A small belt driven linear axis needs its beam, which is also the track of its carriage. We build 300 a year.
- Four wheels, 15.2 mm across with 45 degree flanks and a 5.8 mm flat rim, grip it from both sides. Their mid-plane is 10 mm below the top, their axles 15.8 mm either side of the centre plane.
- A toothed belt 5 mm wide runs along the centre plane with its pitch line 0.45 mm below the top. It returns 19.5 to 21.4 mm below the top.
- Brackets take 40 mm at each end, on M5 slot nuts. The carriage is 50 mm long and travels at least 330 mm.
- Customers fix it anywhere along its length with M5 nuts for 20-series slots.
- A later version with 1330 mm of travel, its rail held at the ends, may sag 0.04 mm under 11 N.
- Height: at most 90 mm.

Wheels, nuts and belt all ask for grooves along the whole length, so this is a stock 6063-T6 extrusion, sawn and black anodised. The section is 20 x 80 mm with ten slots at 20 mm pitch. Each slot opens 9.16 mm wide and narrows at 90 degrees to a 6.25 mm throat: the V carries the wheel flanks, and the 11 mm space behind holds the nuts. The belt's upper run lies in the top slot. Its return passes through the closed cavity centred 20 mm below the top.

The long version sets the height. With brackets and carriage it needs 1330 + 80 + 50 = 1460 mm, so its rail is cut to 1500 mm. The slots and cavities leave about 330,000 of a solid bar's 853,000 mm⁴, so it sags 11 × 1500³ / (48 × 69,000 × 330,000) = 0.034 mm. A 60 mm section would sag 0.08 mm.

Travel, brackets and carriage need 330 + 80 + 50 = 460 mm. A 500 mm length gives 370 mm of travel. Four 4.2 mm cores are tapping size for M5.

The part in build123d (millimetres):

```python
"""Rail."""

import math
from build123d import *

RAIL_L = 500  # cut to order: 370 of travel; a rail of 1500 gives 1370
RAIL_W = 20
RAIL_H = 80
RAIL_R = 1.5
SLOT_PITCH = 20
SLOT_MOUTH = 9.16  # across the 90 degree V, at the face
SLOT_THROAT = 6.25
SLOT_LIP = 1.8
SLOT_INSIDE = 11
SLOT_DEPTH = 6.1
RAIL_WEB = 1.5
RAIL_BLEND = 0.4
CORE_D = 4.2  # tapping size of M5


def rail_section():
    """Outline and cavities as (y, z, radius), about the section's centre."""
    half = RAIL_W / 2
    core = half - SLOT_DEPTH
    floor = core - RAIL_WEB / math.sqrt(2)
    side = [(SLOT_MOUTH / 2, 0, 0), (SLOT_THROAT / 2, (SLOT_MOUTH - SLOT_THROAT) / 2, 0), (SLOT_THROAT / 2, SLOT_LIP, 0), (SLOT_INSIDE / 2, SLOT_LIP, RAIL_BLEND),
            (SLOT_INSIDE / 2, SLOT_DEPTH - SLOT_INSIDE / 2 + floor, RAIL_BLEND), (floor, SLOT_DEPTH, RAIL_BLEND)]
    slot = [(-u, depth, r) for u, depth, r in side] + side[::-1]
    cores = rail_cores()
    outline = [(half - depth, z + u, r) for z in cores for u, depth, r in slot] + [(half, RAIL_H / 2, RAIL_R)]
    outline += [(-u, RAIL_H / 2 - depth, r) for u, depth, r in slot] + [(-half, RAIL_H / 2, RAIL_R)]
    outline += [(-y, -z, r) for y, z, r in outline]
    roof, eave = SLOT_PITCH / 2 - core, (SLOT_PITCH - SLOT_INSIDE) / 2 - SLOT_LIP
    quarter = [(half - SLOT_LIP, eave), (floor + roof - eave, eave), (floor, roof)]
    cavity = quarter + [(-y, z) for y, z in quarter[::-1]]
    cavity += [(-y, -z) for y, z in cavity]
    return outline, [[(y, z + at + SLOT_PITCH / 2, RAIL_BLEND) for y, z in cavity] for at in cores[:-1]]


def rail_cores():
    return [(k + 0.5) * SLOT_PITCH - RAIL_H / 2 for k in range(RAIL_H // SLOT_PITCH)]


def blended(corners):
    """A face through (u, v, radius) corners."""
    with BuildSketch(mode=Mode.PRIVATE) as face:
        Polygon(*[c[:2] for c in corners], align=None)
        for radius in {c[2] for c in corners} - {0}:
            fillet([v for v in face.vertices() if any(r == radius and math.hypot(v.X - a, v.Y - b) < 1e-6 for a, b, r in corners)], radius)
    return face.sketch


outline, cavities = rail_section()
solid, hollows = blended(outline), [blended(c) for c in cavities]
with BuildPart() as rail:
    with BuildSketch(Plane.YZ):
        add(solid)
        add(hollows, mode=Mode.SUBTRACT)
        with Locations(*[(0, z) for z in rail_cores()]):
            Circle(CORE_D / 2, mode=Mode.SUBTRACT)
    extrude(amount=RAIL_L / 2, both=True)

result = rail.part
```
